Please design the end fitting for a gas strut that holds up a lid. The same part serves both ends, one on a deck and one upside down under the lid, so we need 80 a year.

Take the seat as z = 0 and the inboard face of the strut's eye as y = 0. The eye is 10 mm wide and 15 mm across, and its centre is 17 mm above the seat. Its pin is a shoulder screw with an M6 thread that points inboard and takes a nut. The seat offers two M4 threads, 15 mm either side of the pin and at y = 11.

The strut pushes with 113 N. Someone pressing on the open lid can pull it with 450 N. At the lid end the strut swings through 95°, from 47° to 142° off the seat. Rain can reach both ends.

The pin is held from one side only, so the fitting can be one plate with one bend, and nothing stands in the strut's swing on the other side.

The pull acts 5 mm outboard of the ear's face, or 6.25 mm from its middle. That bends the ear with 2.8 N m. Across the pin hole the 2.5 mm plate has 32.5 mm³ left, so the stress is 87 MPa, well inside S355.

The ear tapers from 46 mm wide to a rounded top and leaves 6.9 mm of metal above the 6.2 mm pin hole. The foot turns outboard under the eye, which brings the two screws close to the line of pull. Their heads lie either side of the eye.

It is laser cut, bent once, tumbled and zinc plated against rain.

CAD program (FreeCAD, mm):

```python
"""Strut bracket. One on the deck, one under the lid"""

import FreeCAD as App
import Part
from FreeCAD import Vector

CLEAR = {2: 2.4, 2.5: 2.9, 3: 3.4, 4: 4.5, 5: 5.5, 6: 6.6, 8: 9}
STRUT_RISE = 17
STRUT_SHEET = 2.5
STRUT_PIN_HOLE = 6.2
STRUT_PITCH = 30

X = Vector(1, 0, 0)
Y = Vector(0, 1, 0)
Z = Vector(0, 0, 1)


def prism(corners, direction):
    return Part.Face(Part.makePolygon(corners + corners[:1])).extrude(direction)


def pair(at, pitch):
    return [at + X * (a * pitch / 2) for a in (-1, 1)]


STRUT_BRACKET_HOLES = pair(Vector(0, 11, 0), STRUT_PITCH)

half, t = 23, STRUT_SHEET
r = t  # inside radius of the bend

base = Part.makeBox(2 * half, 17 - t, t, Vector(-half, t, 0))
corners = [e for e in base.Edges
           if abs(e.CenterOfMass.x) > half - 0.01 and e.CenterOfMass.y > 17 - 0.01]
base = base.makeFillet(3, corners)

section = Part.Face(Part.makePolygon([
    Vector(-half, t, 0), Vector(half, t, 0), Vector(half, t, t), Vector(-half, t, t), Vector(-half, t, 0)]))
bend = section.revolve(Vector(0, t, t + r), X * -1, 90)

foot = t + r  # where the ear leaves the bend
top = foot + STRUT_RISE + 5
ear = prism([Vector(x, -r, z) for x, z in [
    (-half, foot), (half, foot), (half, foot + 8), (8, top), (-8, top), (-half, foot + 8)]], Y * t)
corners = [e for e in ear.Edges
           if abs(e.CenterOfMass.x) > 7 and e.CenterOfMass.z > top - 0.01]
ear = ear.makeFillet(5, corners)

bracket = base.multiFuse([bend, ear]).removeSplitter()

holes = [Part.makeCylinder(CLEAR[4] / 2, t + 2, p - Z, Z) for p in STRUT_BRACKET_HOLES]
holes.append(Part.makeCylinder(STRUT_PIN_HOLE / 2, t + 2, Vector(0, -r - 1, STRUT_RISE), Y))
for hole in holes:
    bracket = bracket.cut(hole)

result = bracket
Part.show(result)
```
